This pinion passes 0.1 N m at stall from a 0.8 mm thick aluminium wheel at its foot to a steel wheel with 47 teeth (module 0.3, 25°, shift -0.55, 14.35 mm over the tips) at 9 mm centres, which lies 1.0 to 3.0 mm above the foot; the reduction is 3.6. It turns at about 3,300 rpm, greased, on a 2.48 mm journal whose shoulder, with a 0.3 mm root fillet, rests on it 3.2 mm up. On the side away from the steel wheel, 11 mm off, another gear of 8.8 mm tip radius has its underside at that same height and must not be touched, even if the pinion rises by 0.1 mm. The servo's maker uses 50,000 a year.

A reduction of 3.6 from 47 teeth gives 13. Shifted by 0.5, the pinion has roots of 3.45 mm and so a wall of 0.47 mm round its 2.51 mm bore, which has 0.03 mm of play on the journal. It is cut from 42CrMo4 as sold at about 30 HRC, so no quench distorts the reamed bore.

At the foot the teeth are turned down to 4.17 mm stubs, which press into the wheel and carry the torque.

The tips are 4.75 mm across, so they reach 2.375 + 8.8 - 11 = 0.175 mm under the neighbouring gear. A 0.5 mm chamfer at 45° on the upper tips passes it with 0.23 mm to spare, or 0.16 mm when the pinion has risen. It shortens the mesh by only 0.3 mm, at the tips. The bore's upper mouth is chamfered by 0.3 mm to clear the journal's fillet.

The model, in CadQuery:

```python
"""First pinion."""

import math
import cadquery as cq


class Gear:
    def __init__(self, module, teeth, shift, tip_d):
        self.module = module
        self.teeth = teeth
        self.shift = shift
        self.tip_d = tip_d


LEAD_IN = 0.3
SMALL_LEAD_IN = 0.15
FIRST_PINION = Gear(0.3, 13, 0.5, 4.75)
PRESSURE_ANGLE, BACKLASH = 25, 0.01  # off the thickness of each tooth
FIRST_WHEEL_T = 0.8
SECOND_WHEEL_T = 2
FIRST_PINION_CHAMFER = 0.5  # on its upper tips, which pass under the teeth of the output wheel
STUB = 0.45  # modules of tooth left outside the pitch circle where a pinion sits in its wheel
BUSH_BORE = 2.5
GEAR_BORE = BUSH_BORE + 0.01
FLANGE_T = 0.2
FACE_GAP = 0.2
TRAY_Z = 24.4
FIRST_Z = TRAY_Z + FLANGE_T
SECOND_Z = FIRST_Z + FIRST_WHEEL_T + FACE_GAP
THIRD_Z = SECOND_Z + SECOND_WHEEL_T + FACE_GAP
FIRST_PINION_L = THIRD_Z - FIRST_Z


def polar(r, degrees):
    return r * math.cos(math.radians(degrees)), r * math.sin(math.radians(degrees))


def root_d(gear):
    return gear.module * (gear.teeth - 2.5 + 2 * gear.shift)


def stub_d(gear):
    return gear.module * (gear.teeth + 2 * STUB)


def flank(gear, inner_d, outer_d, thinning):
    """(radius, half the tooth's width in degrees) from inner_d to outer_d."""
    alpha = math.radians(PRESSURE_ANGLE)
    base_r = gear.module * gear.teeth / 2 * math.cos(alpha)
    at_pitch = (math.pi / 2 + 2 * gear.shift * math.tan(alpha) - thinning / gear.module) / gear.teeth
    points = []
    for k in range(5):
        r = (inner_d + (outer_d - inner_d) * k / 4) / 2
        roll = math.acos(min(base_r / r, 1))
        points.append((r, math.degrees(at_pitch + math.tan(alpha) - alpha - math.tan(roll) + roll)))
    return points


def teeth_outline(gear):
    """The outline of a spur gear, with a tooth on +x."""
    points = flank(gear, root_d(gear), gear.tip_d, BACKLASH)
    (root_r, root_half), (tip_r, tip_half), pitch = points[0], points[-1], 360 / gear.teeth
    outline = cq.Workplane("XY").moveTo(*polar(root_r, -root_half))
    for k in range(gear.teeth):
        a = k * pitch
        outline = (
            outline.spline([polar(r, a - half) for r, half in points[1:]], includeCurrent=True)
            .threePointArc(polar(tip_r, a), polar(tip_r, a + tip_half))
            .spline([polar(r, a + half) for r, half in reversed(points[:-1])], includeCurrent=True)
            .threePointArc(polar(root_r, a + pitch / 2), polar(root_r, a + pitch - root_half))
        )
    return outline.close()


bore_r = GEAR_BORE / 2
stub_r = stub_d(FIRST_PINION) / 2
tip_r = FIRST_PINION.tip_d / 2

# The turned blank, with the teeth turned down to stubs at the end where the wheel goes on
blank = (
    cq.Workplane("XZ")
    .polyline([
        (bore_r, 0),
        (stub_r - SMALL_LEAD_IN, 0),
        (stub_r, SMALL_LEAD_IN),
        (stub_r, FIRST_WHEEL_T),
        (tip_r + FIRST_PINION_CHAMFER, FIRST_WHEEL_T),
        # chamfer on the upper tips
        (tip_r + FIRST_PINION_CHAMFER, FIRST_PINION_L - 2 * FIRST_PINION_CHAMFER),
        (tip_r - FIRST_PINION_CHAMFER, FIRST_PINION_L),
        # chamfered mouth of the bore
        (bore_r + LEAD_IN, FIRST_PINION_L),
        (bore_r, FIRST_PINION_L - LEAD_IN),
    ])
    .close()
    .revolve(360, (0, 0), (0, 1))
)

result = teeth_outline(FIRST_PINION).extrude(FIRST_PINION_L).intersect(blank)
```
